We need the air-permeable front of a fan guard, 200,000 a year. Heights run forward from the plane where the two guard halves meet.

Its edge is joined for good to the back of a flat steel ring. The ring's bore is 382 mm, and its back face is at 0.9 mm. In the middle, a 96 mm disc with a flat back sits on the front at 56 mm. It has two spigots of 5.3 mm, 52 mm apart, which must find openings, with screws from behind.

Inside, the blades turn within a 174 mm radius and reach no further forward than 33 mm. A cap on the axis, 31 mm across, reaches 48 mm.

A 12 mm finger must not get through anywhere. A 20 N push must not bring the mesh against the blades or the cap. Block as little air as you can; the part is seen from across the room.

Air and fingers pull against each other, so I want thin strands and many small openings. The part is one sheet of 0.8 mm DC01, perforated with diamonds at 13 × 7.5 mm, then drawn and painted. Strands are 0.8 mm wide, so 77% of the face is open, and it passes a 5.7 mm rod. In the program the openings keep their shape seen along the shaft, so they are longer on the steep wall, up to about 40 mm; I expect a 10 mm rod to pass there at most, to be gauged. An evenly punched sheet will not come out like that: the wall's metal is drawn in from a blank about 450 mm across, and the diamonds stay near their punched size. So punch the whole blank evenly, and change the wall in the program to match. A diamond's sides are 7.5 mm long; even pulled square and stretched by 30%, where DC01 tears, they leave 7.5 × 1.3 − 0.8 = 9 mm, too little for the finger. Gauge that on the first drawn parts.

Stiffness comes from form: a flat dish for the disc at 56 mm, a crown rising to about 59 mm round it, a slope outward and a 32 mm shoulder radius into the wall. At the middle the mesh stands 7 mm off the cap. I estimate 3 mm of movement under 20 N, still to be tested.

A narrow flange reaches 193 mm radius and laps the ring by 2 mm for welding. The disc's spigots fall in two cells, 26 mm either side of the centre.

CAD program (CadQuery, mm):

```python
"""Front mesh."""

from math import cos, radians, sin
import cadquery as cq

GUARD_R = 200
GUARD_DEPTH = 56
REAR_DEPTH = 70
RIM_H = 1.5
RIM_T = 0.6
MESH_T, STRAND, MESH_PITCH, MESH_ANGLE, WALL_FOOT, MESH_TO = 0.8, 0.8, 6.5, 30, 189.7, 193
CELL = (MESH_PITCH / sin(radians(MESH_ANGLE)), MESH_PITCH / cos(radians(MESH_ANGLE)))
DIAMOND = [(u * CELL[0] / 2 * (1 - STRAND / MESH_PITCH), v * CELL[1] / 2 * (1 - STRAND / MESH_PITCH)) for u, v in ((1, 0), (0, 1), (-1, 0), (0, -1))]
FRONT_CROWN = ((60, GUARD_DEPTH, 8), (71, GUARD_DEPTH + 3, 12), (185, 47, 32))  # a dish round the disc, a crowned face, a full shoulder


def outline(*corners):
    """A sketch through corners (u, v), or (u, v, radius) where they are rounded."""
    points = [c[:2] for c in corners]
    sketch = cq.Sketch().polygon([*points, points[0]])
    for u, v, radius in (c for c in corners if len(c) == 3):
        sketch = sketch.vertices(cq.selectors.NearestToPointSelector((u, v, 0))).fillet(radius).reset()
    return sketch


def guard_form(crown):
    """The section of what a guard encloses."""
    foot = RIM_H - RIM_T
    return outline((-5, crown[0][1]), *crown, (WALL_FOOT, foot, 1.5), (230, foot), (230, -20), (-5, -20))


def mesh_section(crown):
    return (
        guard_form(crown)
        .wires().offset(-MESH_T, mode="s").reset()
        .push([((1 + MESH_TO) / 2, (REAR_DEPTH - 1) / 2)])
        .rect(MESH_TO - 1, REAR_DEPTH + 1, mode="i")
        .reset()
    )


def make_mesh(crown):
    """One even diamond mesh, from the middle to the rim."""
    wedge = cq.Workplane("XZ").placeSketch(mesh_section(crown)).revolve(15, (0, 0, 0), (0, 1, 0)).val()
    punch = cq.Workplane("XY").polyline(DIAMOND).close().extrude(REAR_DEPTH).val()
    cells = [cq.Vector(i * CELL[0] / 2, j * CELL[1] / 2) for i in range(int(2 * GUARD_R / CELL[0]) + 1) for j in range(i % 2, int(2 * GUARD_R / CELL[1]) + 1, 2)]
    skin = []
    for angle in range(0, 90, 15):  # one quarter, sector by sector, then mirrored
        a, b = (cq.Vector(-sin(radians(angle + k)), cos(radians(angle + k))) for k in (0, 15))
        sector = wedge.rotate(cq.Vector(0, 0, 0), cq.Vector(0, 0, 1), angle)
        sector = sector.cut(*(punch.moved(cq.Location(p)) for p in cells if a.dot(p) > -CELL[0] / 2 and b.dot(p) < CELL[0] / 2 and p.Length < GUARD_R))
        skin += [f for f in sector.Faces() if min(abs(a.dot(f.Center())), abs(b.dot(f.Center()))) > 1e-5]
    quarter = cq.Shell.makeShell(skin)
    quarters = (quarter, quarter.mirror("XZ"), quarter.mirror("YZ"), quarter.rotate(cq.Vector(0, 0, 0), cq.Vector(0, 0, 1), 180))
    shell = cq.Shell.makeShell([f for q in quarters for f in q.Faces()])
    return cq.Workplane(obj=cq.Solid.makeSolid(shell))


result = make_mesh(FRONT_CROWN)
```
